A hand terminal rests on the bench in a sheet-metal cradle, and something light has to prop the cradle up.

- The terminal leans back 31° from the vertical. The lower edge of its face is 35.5 mm above the bench, so its cord can leave downward.
- The cradle is 90.8 mm wide. Its flat back lies 28 mm behind the face, runs from 12 to 87 mm up the terminal, and is bonded on.
- Four rubber pads, 10 mm across and 2 mm high, go underneath.
- Terminal, cradle and stand weigh about 0.3 kg. A 3 N press on the top row of keys, 93 mm up the face, must not tip them.
- Users move it often and wipe it with alcohol-free cleaner.
- It is in full view.
- 100 a year.

One bent strip does it: a base on the bench and a wall that leans back over it at the terminal's angle. I cut it by laser from 3 mm smoked acrylic and bend it hot over a form, with a 5 mm inside radius. No mould is needed, and the cut edges can stay in view.

The strip is 82 mm wide, so it hides behind the 90.8 mm cradle. The wall reaches 86 mm up the terminal and backs nearly the whole bonding face.

The base is 130 mm long and runs rearward under the terminal, because pressing keys pushes it back. With pads 8 mm in from the rear edge, a 3 N press on the top row acts on a lever of 54 mm: 162 N mm. The weight resists with 2.9 N × 76 mm = 220 N mm. A press above about 4 N tips it, so hard use wants a hand on the terminal.

The part in FreeCAD (millimetres):

```python
"""Stand. The origin is on its underside, 2 mm above the bench, straight below the middle of the lower edge of the terminal's face; y runs rearward and z up."""

import math
import FreeCAD as App
import Part
from FreeCAD import Vector

TERMINAL_AT = (-352.5, -160.5, 35.5)
TERMINAL_LEAN = 31
TERMINAL_T = 26
CRADLE_T = 2
CRADLE_GAP = 2.4
STAND_W = 82
STAND_T = 3
STAND_R = 5
STAND_BASE = 130
STAND_TOP = 86
PAD_H = 2
CRADLE_Z = (-TERMINAL_T - CRADLE_T, CRADLE_GAP + CRADLE_T)
LEAN = math.radians(TERMINAL_LEAN)
STAND_TILT = App.Placement(Vector(0, 0, TERMINAL_AT[2] - PAD_H), App.Rotation(Vector(1, 0, 0), 90 - TERMINAL_LEAN))
STAND_TIP = STAND_TILT.multVec(Vector(0, STAND_TOP, CRADLE_Z[0]))
STAND_TOE = STAND_TIP.y - STAND_TIP.z * math.tan(LEAN)

normal = Vector(0, math.cos(LEAN), -math.sin(LEAN))
x = -STAND_W / 2
tip, heel = Vector(x, STAND_TIP.y, STAND_TIP.z), STAND_TOE + STAND_BASE

# Both rounds of the toe share one centre, on the bisector of the toe's angle
half = (math.pi / 2 - LEAN) / 2
outer_r = STAND_R + STAND_T
centre = Vector(x, STAND_TOE + outer_r / math.tan(half), outer_r)
to_toe = Vector(0, -math.cos(half), -math.sin(half))

base = Part.makePolygon([
    Vector(x, centre.y, 0),
    Vector(x, heel, 0),
    Vector(x, heel, STAND_T),
    Vector(x, centre.y, STAND_T),
])
inner_round = Part.Arc(
    Vector(x, centre.y, STAND_T),
    centre + to_toe * STAND_R,
    centre - normal * STAND_R,
).toShape()
leg = Part.makePolygon([
    centre - normal * STAND_R,
    tip + normal * STAND_T,
    tip,
    centre - normal * outer_r,
])
outer_round = Part.Arc(
    centre - normal * outer_r,
    centre + to_toe * outer_r,
    Vector(x, centre.y, 0),
).toShape()

outline = Part.Wire(base.Edges + [inner_round] + leg.Edges + [outer_round])
stand = Part.Face(outline).extrude(Vector(STAND_W, 0, 0))

result = stand
Part.show(result)
```
